Four Peltier modules press their hot faces against this plate, which passes the heat to folded air fins on its other side. It also carries half the weight of the cooling core.

Datum: centre of the module face; x along the airflow, y up, z towards the fins.

- Modules: 40 mm square, centred at x = ±25, y = ±22; 44 W and about 1,650 N each. Seats flat within 0.02 mm.
- Fins: three packs 116 mm long and 30.4 mm wide, centred at y = 0 and ±44.
- Clamping: six M4 bolts arrive from the module side at x = 0 and ±50, y = ±22. The middle two pull 1,670 N each and end at z = 7.2; the others pull 810 N and end at z = 8.7.
- Floor at y = −60: M3 screws at x = ±40. Deck at y = +60: an M3 screw at x = −40 and a thermal switch with an M4 stud at x = −16. All four lie at z = 3.75 and enter up to 7 mm.
- Quantity: 1,000 a year.

Heat, clamping force and mounting all meet in one flat plate, 116 × 120 × 7.5 mm. It is sawn from 6061-T6 bar, faced for the module seats, then drilled and tapped. The alloy holds threads and conducts well: even with no sideways spread, 44 W × 0.0075 m / (167 W/m K × 0.0016 m²) costs only 1.2 K.

The six bolts screw straight into the plate. They end too close to its far face for nuts, which would also have to be held in 13.6 mm lanes between the fins. A middle bolt has 7.2 mm of thread; with three quarters of the shear cylinder effective, it sees 1,670 / (π × 4 × 7.2 × 0.75) = 25 MPa.

Thickness also serves the edge holes. The M4 thread leaves 1.75 mm of metal on each side; a 5 mm plate would leave 0.5 mm. Stiffness falls with the cube of thickness, so that plate would also bow 3.4 times as far under the modules. Edge threads are 8 mm deep, with 3 mm more for the drill.

The part in OpenSCAD (millimetres):

```openscad
// Tapped sink base.

$fn = 96;

SINK_L = 116;
SINK_H = 120;
SINK_T = 7.5;
MOUNT_X = 40;
MOUNT_DEPTH = 8;
COLUMN = 25;
ROW = 22;
BOLTS = [for (x = [-2 * COLUMN, 2 * COLUMN, 0], y = [-ROW, ROW]) [x, y]];
SINK_CUT_OUT = 16;
TAP_DRILL = [[3, 2.5], [4, 3.3], [5, 4.2]];  // thread, drill
eps = 0.01;

FLOOR_HOLES = [[-MOUNT_X, -1, 3], [MOUNT_X, -1, 3]];  // x, lower or upper edge, thread
LEFT_HOLES = concat(FLOOR_HOLES, [[-MOUNT_X, 1, 3], [-SINK_CUT_OUT, 1, 4]]);

bolt_hole = 4;
edge_holes = LEFT_HOLES;

module discs(points, d) {
    for (p = points)
        translate(p) circle(d = d);
}

module tapped_hole(d) {
    drill = lookup(d, TAP_DRILL);
    rotate_extrude()
        polygon([
            [0, eps],
            [d / 2, eps],
            [d / 2, -MOUNT_DEPTH],
            [drill / 2, -MOUNT_DEPTH],
            [drill / 2, 0.3 * drill - MOUNT_DEPTH - 3],
            [0, -MOUNT_DEPTH - 3]
        ]);
}

module base() {
    difference() {
        linear_extrude(SINK_T)
            difference() {
                square([SINK_L, SINK_H], center = true);
                discs(BOLTS, bolt_hole);
            }
        for (hole = edge_holes) {
            x = hole[0];
            edge = hole[1];
            translate([x, edge * SINK_H / 2, SINK_T / 2])
                rotate([-90 * edge, 0, 0])
                    tapped_hole(hole[2]);
        }
    }
}

base();
```
